An upright rib is wanted under the deck of a 20 t transfer cart. It passes the weight of a coil down to a chassis beam directly below.

Measure from the foot of the rib, at the cart's centreline. The deck's underside is at 150 mm. The rib stands on a flat plate at 0. Side plates have their inner faces at ±782, up to a height of 100. Above that, edge bars begin at ±770.

Two bars, 15 thick and 150 high, butt against one face at ±307.5. Each brings 64 kN. They divide the space into three bays, and battery gas must pass through the rib in every one, with at least 40 cm² of opening per bay. Gas collects close under the deck.

Production: 48 ribs a year.

The rib works as a short wall in compression, so its openings have to stay away from the two loaded bars. I cut four slots of 140 × 36 mm, centred at ±150 and ±540. Each opens 48 cm². Solid plate remains from 220 to 470 mm on either side, round the bars at 307.5.

The slots are centred at a height of 115, and their upper edges are 17 mm below the deck, where the gas gathers.

The plate is 10 mm S355. If only 150 mm of the foot carried one bar's 64 kN, the stress would be 43 MPa.

The outline is 1564 mm wide up to 100, then 1540 up to 150. This lets the rib meet both the side plates and the edge bars for welding. The laser cuts the step and slots together. No edge is exposed to hands, so all stay as cut.

The part in FreeCAD (millimetres):

```python
"""Deck rib."""

import FreeCAD as App
import Part
from FreeCAD import Vector

WIDTH = 1600
SIDE_Y = WIDTH / 2
WALL_Z = 660
WALL_T, RIB_T, TOP_T = 15, 10, 30
BODY_Z = WALL_Z + TOP_T
POCKET_Z, DECK_Z, DECK_T = 790, 855, 15
RAIL_W = 30
RECESS = 3  # the side plates stand back from the edge rail
PLATFORM_H, POCKET_H = DECK_Z - BODY_Z, POCKET_Z - BODY_Z
GAS_SLOT, GAS_SLOT_Y, GAS_SLOT_DOWN = (140, 36), (150, 540), 35  # slots on both sides of the loaded bars let the battery's gas through


def both(*values):
    return [sign * v for v in values for sign in (1, -1)]


def make_slot(x, y, length, width):
    """A round-ended slot through the plate, centred on x, y."""
    r = width / 2
    h = length / 2 - r
    edges = [
        Part.LineSegment(Vector(x - h, y - r, 0), Vector(x + h, y - r, 0)).toShape(),
        Part.Arc(Vector(x + h, y - r, 0), Vector(x + h + r, y, 0), Vector(x + h, y + r, 0)).toShape(),
        Part.LineSegment(Vector(x + h, y + r, 0), Vector(x - h, y + r, 0)).toShape(),
        Part.Arc(Vector(x - h, y + r, 0), Vector(x - h - r, y, 0), Vector(x - h, y - r, 0)).toShape(),
    ]
    return Part.Face(Part.Wire(edges)).extrude(Vector(0, 0, RIB_T))


def make_cross_plate(reach, low, high, slots=()):
    """An upright plate across the platform, notched for the edge rails. Drawn lying flat: x runs across the cart from its centreline, y is the height above the foot."""
    inner = WIDTH / 2 - RAIL_W
    plate = Part.makeBox(2 * reach, POCKET_H - low, RIB_T, Vector(-reach, low, 0))
    plate = plate.fuse(Part.makeBox(2 * inner, high - low, RIB_T, Vector(-inner, low, 0))).removeSplitter()
    for y in both(*slots):
        plate = plate.cut(make_slot(y, high - GAS_SLOT_DOWN, *GAS_SLOT))
    return plate


result = make_cross_plate(SIDE_Y - RECESS - WALL_T, 0, PLATFORM_H - DECK_T, GAS_SLOT_Y)
Part.show(result)
```
